Upper rear wall of a naturally cooled outdoor cabinet, where the warm air leaves.

- Datum: middle of the wall seen from outside, heights from the ground, depth from the plane P on which the wall's inner face rests.
- Right end: packing level with P, with M6 screws at x = 554. The side wall's inner face is at x = 577.
- Left end: the wall must turn the corner and lie between packing at x = -575 and the side wall's inner face at x = -577. M6 screws there sit 23 mm behind P.
- Screw heights at both ends: 1138, 1207, 1262, 1388 and 1515. The frame may be 3 mm out in width.
- The lower wall ends at 1125 and must be overlapped from outside.
- The roof's underside is at 1598. Its rim hangs down to 1565, 24 mm outside P, and must cover the top edge. The frame's top rail stands 6 mm behind P, from 1548 up to the roof.
- Keep out rain and a 12.5 mm ball.
- 120 a year.

Only one corner gets a flange. If the sheet wrapped both, a frame 3 mm out of width could not be closed. The left end folds into a 42 mm flange that fills the 2 mm gap under the side wall, with plain 7 mm holes. The right end stays flat with slots of 12 x 7 mm, which let the screws meet their threads with the frame 3 mm out either way.

The right edge allows for that error too. A sheet that reached the side wall's inner face at x = 577 would run 3 mm into that wall on a frame 3 mm too narrow, so this end stops at x = 573. That leaves a slot of 1 to 7 mm, too narrow for the ball and backed by the packed corner post.

The gap sets the sheet at 2 mm, and 304 needs no paint. The panel runs from 1112 to 1576: 13 mm over the lower wall and 11 mm up behind the roof's rim, so both joints shed water. The ball fits between rim and wall, but not through the 6 mm between wall and top rail.

Warm air leaves by 32 louvres in four rows of eight. Each opens downward with a mouth 5 mm high and about 69 mm wide, so together they give some 11,000 mm². They all come from one turret tool and stay clear of the bend, which is made last on the brake.

CAD program (build123d, mm):

```python
"""Upper rear panel."""

from build123d import *

FRAME_Y = 571
T = 2
BEND_R = 2
LOWER, UPPER = (142, 1125), (1112, 1576)  # bottom and top edges of the two bands
LAP, SCREW_IN, SCREW_HOLE = 42, 17, 7
SCREW_SLOT = (12, SCREW_HOLE)
LOWER_SCREWS = [177 + 181 * i for i in range(6)]
UPPER_SCREWS = [1138, 1207, 1262, 1388, 1515]
LOUVRE_L, LOUVRE_W, LOUVRE_H = 78, 17, 7
FRONT_COLUMNS = [134 * (i - 3.5) for i in range(8)]
UPPER_FRONT_ROWS = [1185 + 104 * i for i in range(4)]
SIDES = (-1, 1)


def grid(us, vs):
    return [(u, v) for u in us for v in vs]


def screw_slots(us, vs):
    return {SCREW_SLOT: grid(us, vs)}


SCREW_Y = FRAME_Y - SCREW_IN
# The flat end stops 4 short of the side wall, since the frame may be 3 too narrow
UPPER_REAR = dict(ends=(-FRAME_Y - 3 * T, FRAME_Y + T), band=UPPER, laps=[-1], louvres=grid(FRONT_COLUMNS, UPPER_FRONT_ROWS),
                  holes=screw_slots([SCREW_Y], UPPER_SCREWS))
LAP_SCREWS = {LOWER: (SCREW_IN, LOWER_SCREWS), UPPER: (SCREW_IN + 3 * T, UPPER_SCREWS)}  # behind the panel's inner face, and heights


def rectangle(u0, v0, u1, v1):
    return Pos((u0 + u1) / 2, (v0 + v1) / 2) * Rectangle(abs(u1 - u0), abs(v1 - v0), mode=Mode.PRIVATE)


def fold(u, s, depth, t=T, r=BEND_R):
    """Section of a flange folded down from a sheet that lies between 0 and t; its outer face is at u and looks toward s."""
    with BuildSketch() as section:
        with Locations((u - s * (r + t), -r)):
            Circle(r + t)
            Circle(r, mode=Mode.SUBTRACT)
        add(rectangle(u - s * (r + t), -r, u, t), mode=Mode.INTERSECT)
        add(rectangle(u - s * t, t - depth, u, -r))
    return section.sketch


def panel(ends, band, laps, louvres, holes, window=None):
    """x runs along the wall, y is the height above the floor, z points outward from the inner face."""
    left, right = (u - s * (BEND_R + T) * (s in laps) for u, s in zip(ends, SIDES))
    behind, heights = LAP_SCREWS[band]
    with BuildPart() as hood:  # open downward
        with BuildSketch(Plane.YZ):
            Polygon((-LOUVRE_W / 2, 0), (LOUVRE_W / 2, 0), (-LOUVRE_W / 2, LOUVRE_H), align=None)
        extrude(amount=LOUVRE_L, both=True)
        with BuildSketch(Plane.XZ):
            Trapezoid(LOUVRE_L, LOUVRE_H, 45, align=(Align.CENTER, Align.MIN))
        extrude(amount=LOUVRE_W, both=True, mode=Mode.INTERSECT)
    with BuildPart() as sheet:
        with BuildSketch():
            add(rectangle(left, band[0], right, band[1]))
            for size, places in holes.items():
                with Locations(*places):
                    if size == SCREW_SLOT:
                        SlotOverall(*size, mode=Mode.SUBTRACT)
                    else:
                        Circle(size / 2, mode=Mode.SUBTRACT)
            if window:
                add(rectangle(-window[0] / 2, window[1], window[0] / 2, window[2]), mode=Mode.SUBTRACT)
        extrude(amount=T)
        for s in laps:
            with BuildSketch(Plane.XZ.offset(-band[1])):
                add(fold(ends[s > 0], s, LAP))
            extrude(amount=band[1] - band[0])
            with Locations(Plane.YZ.offset(ends[s > 0])), Locations(*grid(heights, [-behind])):
                Cylinder(SCREW_HOLE / 2, 3 * T, mode=Mode.SUBTRACT)
        with Locations(*[(u, v, T) for u, v in louvres]):
            add(hood.part)
        with Locations(*louvres):
            add(hood.part, mode=Mode.SUBTRACT)
    return sheet.part


result = panel(**UPPER_REAR)
```
